- Rear platform of an indoor robot that turns on the spot. It carries a joystick's post.
- Datum: the middle of the drive axle, x aft.
- Cross rail below, drilled for M6 screws at (217, ±145).
- Frame post below, 30 square at (242, 0), and joystick post above, 30 square at (302, 0). Each has an M8 thread in its end.
- The deck lies on the same rails and ends at x 206.
- The box's rear wall stands on the plate. Its lower edge is 3 above the rails, and its feet reach out to y ±207.
- A lead with a plug 18 across comes down at (248, −29).
- Load: 200 N down through the joystick's post; a brace above takes the tipping.
- Nothing may reach further than 407 from the datum. People brush past.
- Fifty are needed a year.

What hits people when a robot spins is its corners, so the rear edge is an arc of 325 mm about the axle's middle. It passes 8 mm behind the joystick's post and stays far inside the 407 mm limit. The ends of the arc are rounded to 25 mm.

The box sets the thickness: its lower edge stands 3 mm above the rails, so the plate is 3 mm thick. Between the frame post's rear face and the joystick post's front face the plate spans 30 mm. The brace keeps the joystick's post upright, so the plate bends in an S, with 200 × 30 / 2 = 3000 N mm at each post. Even if only a strip as wide as the posts carries this, the stress is 3000 / (30 × 3² / 6) = 67 MPa, well within the 160 MPa at which 5052-H32 yields.

The plate is 414 mm wide, flush with the box's feet, and starts 2 mm behind the deck. Two 9 mm holes take the posts' screws and two 6.6 mm holes the cross rail's. A 22 mm hole lets the 18 mm plug through before the edge is lined.

It is all one flat outline, so it is cut by laser. The edges are then brushed.

The part in CadQuery (millimetres):

```python
"""Tail plate. Its rear edge is an arc about the middle of the axle, which lies at x = -52 here; z = 0 is the plate's underside."""

import math

import cadquery as cq

SIDES = (-1, 1)
CLEAR = {3: 3.4, 4: 4.5, 5: 5.5, 6: 6.6, 8: 9}
BIG, SMALL = 30, 20
PLATE = 3
FRAME_W = 320
RAIL_Y = (FRAME_W - BIG) / 2
POST_X = 190
SIDE_FRONT, SIDE_L = -150, 325
CROSS_X = (SIDE_FRONT + SMALL, 0, SIDE_FRONT + SIDE_L - SMALL)
CORE_X = [x + SMALL / 2 for x in CROSS_X]  # each cross rail's rear core and slot
TAIL_FRONT, TAIL_W, TAIL_R, TAIL_CORNER = 156, 414, 325, 25
TAIL_BOLTS = [(CORE_X[2], s * RAIL_Y) for s in SIDES]
TAIL_LEAD, TAIL_LEAD_D = (196, -29), 22  # the joystick's plug, 18 across corners, passes before the slit grommet goes in
AXLE_X = -52
STICK_POST_X = 250

corner_x = AXLE_X + math.sqrt(TAIL_R**2 - (TAIL_W / 2) ** 2)  # where the rear arc meets the sides

plate = (
    cq.Workplane("XY")
    .moveTo(TAIL_FRONT, -TAIL_W / 2)
    .lineTo(corner_x, -TAIL_W / 2)
    .threePointArc((AXLE_X + TAIL_R, 0), (corner_x, TAIL_W / 2))
    .lineTo(TAIL_FRONT, TAIL_W / 2)
    .close()
    .extrude(PLATE)
)
plate = plate.edges("|Z").edges(">X").fillet(TAIL_CORNER)
plate = plate.edges("|Z").edges("<X").fillet(PLATE)
plate = (
    plate.faces(">Z")
    .workplane(origin=(0, 0, PLATE))
    .pushPoints(TAIL_BOLTS)
    .hole(CLEAR[6])
    .pushPoints([(POST_X, 0), (STICK_POST_X, 0)])
    .hole(CLEAR[8])
    .pushPoints([TAIL_LEAD])
    .hole(TAIL_LEAD_D)
)

result = plate
```
